Two cable receptacles of a servo motor stand on a pedestal at the rear of its frame. This part carries them and houses their wires. The datum is the middle of its front lower edge: x across, y rearward, z up.

- Pedestal: 1 mm below the datum, x ±36.5, y 1 to 29, with a gasket between. M3 tapped holes at (±31, 23.5) and (0, 6).
- Wire windows in the pedestal: 22 × 12.5 mm, centred at (±13, 17.25).
- Receptacles: at x ±17, z 16.5, facing forward. Flange 31 mm square, tail 22.5 mm across and 8 mm long, four M3 screws 24.6 mm apart entering 3.8 mm. A 1.5 mm O-ring seals each; the flange must touch bare metal for earthing.
- Four 3 mm power wires, bent at 9 mm or more, must be kept apart from the signal wires.
- Top: 48 mm at most.
- Dust and drips stay out. 3,000 a year.

This is a thin box open at the bottom, so I die cast it in A380 with one straight pull and machine the two sealing faces and the holes.

A 32 mm height just covers the receptacle flanges. The front wall is 4.5 mm thick. The receptacle screws would need holes deeper than that, so ribs behind them bring the metal to about 7 mm and the holes stay blind, with no leak path. Each O-ring lies in a recess 1.15 mm deep, which lets the flange bear on metal.

A wall down the middle separates power from signals. It grows into a column round the front fixing screw, whose head is sunk 3 mm into the roof.

Behind the receptacles only the wires need room, so the hood narrows and slopes down. That leaves space for the two rear screw heads on the 3 mm foot.

The model, in CadQuery:

```python
"""Connector block."""

from math import radians, tan
import cadquery as cq

HOUSING_END = 176
REAR_L = 28
COVER_Z = HOUSING_END + REAR_L
DIE_STOCK = 0.5
BLOCK_FRONT, BLOCK_W, BLOCK_H, BLOCK_SLAB, BLOCK_EDGE_R = 175, 67, 32, 9.5, 3
FOOT_W, FOOT_T, FOOT_R = 72, 3, 2
FOOT_L = COVER_Z - BLOCK_FRONT
HOOD_W, HOOD_H, BLOCK_WALL, BLOCK_FACE_T, COLUMN_D = 50, 21, 2.5, 4.5, 8
PAD_T, PAD_W = 6.8, 5  # ribs behind the receptacles' screws
BLOCK_SCREWS = [(-31, 23.5), (31, 23.5), (0, 6)]
BLOCK_SEAT_D, BLOCK_SEAT_DEPTH = 6, 3
SOCKET_X, SOCKET_Z = 17, 16.5
SOCKET_HOLES = 24.6
SOCKET_CUTOUT = 23
CUTOUT_DEPTH = 8
SOCKET_SEAL_D, SOCKET_SEAL_DEPTH = 26.8, 1.15  # recess for an O-ring; the flange bears on bare metal
SOCKET_TAP = (4.6, 5.4)  # the tapped holes are blind
CLEARANCE = {3: 3.4, 4: 4.5, 5: 5.5}
TAP_SIZE = {3: 2.5, 4: 3.3, 5: 4.2, 10: 8.5}
SOCKET_SCREWS = [(s * SOCKET_X + a * SOCKET_HOLES / 2, SOCKET_Z + b * SOCKET_HOLES / 2) for s in (1, -1) for a in (1, -1) for b in (1, -1)]


def slope(angle):
    return tan(radians(angle))


def tapped(size, thread, drill):
    """A blind tapped hole down -Z, with its drill's point."""
    core = TAP_SIZE[size] / 2
    return (
        cq.Workplane("XZ")
        .polyline([(0, 0), (size / 2, 0), (size / 2, -thread), (core, -thread), (core, -drill), (0, -drill - core * slope(20))])
        .close()
        .revolve(360, (0, 0), (0, 1))
        .val()
    )


def block_shell(wall, face, floor):
    """The slab and its sloping hood, drawn in by wall at sides and roof and by face at the front."""
    half, hood, back = BLOCK_W / 2 + 0.5 - wall, HOOD_W / 2 - 0.6 * wall, FOOT_L - 0.8 - wall
    knee = BLOCK_SLAB - 0.3 * wall
    roof = cq.Vector(0, BLOCK_H - HOOD_H, FOOT_L - BLOCK_SLAB).normalized()
    above = cq.Workplane(
        cq.Plane(cq.Vector(0, BLOCK_SLAB + 1.5, BLOCK_H) - roof * wall, (1, 0, 0), roof)
    ).box(200, 200, 100, centered=(True, True, False))
    return (
        cq.Workplane("XY", origin=(0, 0, floor))
        .polyline([(-half, face), (half, face), (half, knee), (hood, back), (-hood, back), (-half, knee)])
        .close()
        .extrude(BLOCK_H - wall - floor, taper=1.5 if wall else 1)
        .cut(above)
        .edges()
        .filter(lambda e: e.Center().z > floor + 1 and e.Center().y > face + 1.5)
        .fillet(1 if wall else BLOCK_EDGE_R)
    )


def block_casting():
    x, y = BLOCK_SCREWS[2]
    rib = cq.Sketch().rect(PAD_W + 1.2, 2 * PAD_T + 1.2).vertices().fillet(1.5)
    ribs = (
        cq.Workplane("XY", origin=(0, 0, BLOCK_H))
        .pushPoints([(screw_x, 0) for screw_x, _ in SOCKET_SCREWS[::2]])
        .placeSketch(rib)
        .extrude(-BLOCK_H - DIE_STOCK, taper=1)
    )
    # the wall between power and signals
    partition = (
        cq.Workplane("XY", origin=(0, FOOT_L / 2, BLOCK_H))
        .rect(BLOCK_WALL + 1, FOOT_L)
        .extrude(-BLOCK_H - DIE_STOCK, taper=1)
    )
    column = (
        cq.Workplane("XY", origin=(x, y / 2, BLOCK_H))
        .slot2D(COLUMN_D + y + 2, COLUMN_D + 2, 90)
        .extrude(-BLOCK_H - DIE_STOCK, taper=1.5)
    )
    room = block_shell(BLOCK_WALL, BLOCK_FACE_T, -DIE_STOCK).cut(ribs).cut(partition).cut(column)

    outline = cq.Sketch().rect(FOOT_W, FOOT_L + 2 * DIE_STOCK).vertices(">Y").fillet(FOOT_R)
    foot = (
        cq.Workplane("XY", origin=(0, FOOT_L / 2 - DIE_STOCK, -DIE_STOCK))
        .placeSketch(outline)
        .extrude(FOOT_T + DIE_STOCK, taper=1)
    )
    seat = cq.Solid.makeCone(
        BLOCK_SEAT_D / 2, BLOCK_SEAT_D / 2 + 0.2, BLOCK_SEAT_DEPTH, cq.Vector(x, y, BLOCK_H - BLOCK_SEAT_DEPTH)
    )
    return block_shell(0, -2 * DIE_STOCK, -DIE_STOCK).union(foot).cut(room).cut(seat)


machined = cq.Workplane("XY").box(2 * FOOT_W, 2 * FOOT_L, 2 * BLOCK_H, centered=(True, False, False))
screw_holes = cq.Workplane("XY").pushPoints(BLOCK_SCREWS).circle(CLEARANCE[3] / 2).extrude(2 * BLOCK_H, both=True)
socket_thread = tapped(3, *SOCKET_TAP)

block = (
    block_casting()
    .intersect(machined)
    .cut(screw_holes)
    .copyWorkplane(cq.Workplane("XZ"))
    .pushPoints([(SOCKET_X, SOCKET_Z), (-SOCKET_X, SOCKET_Z)])
    .cboreHole(SOCKET_CUTOUT, SOCKET_SEAL_D, SOCKET_SEAL_DEPTH, CUTOUT_DEPTH)
    .pushPoints(SOCKET_SCREWS)
    .cutEach(lambda loc: socket_thread.moved(loc), True)
)

result = block
```
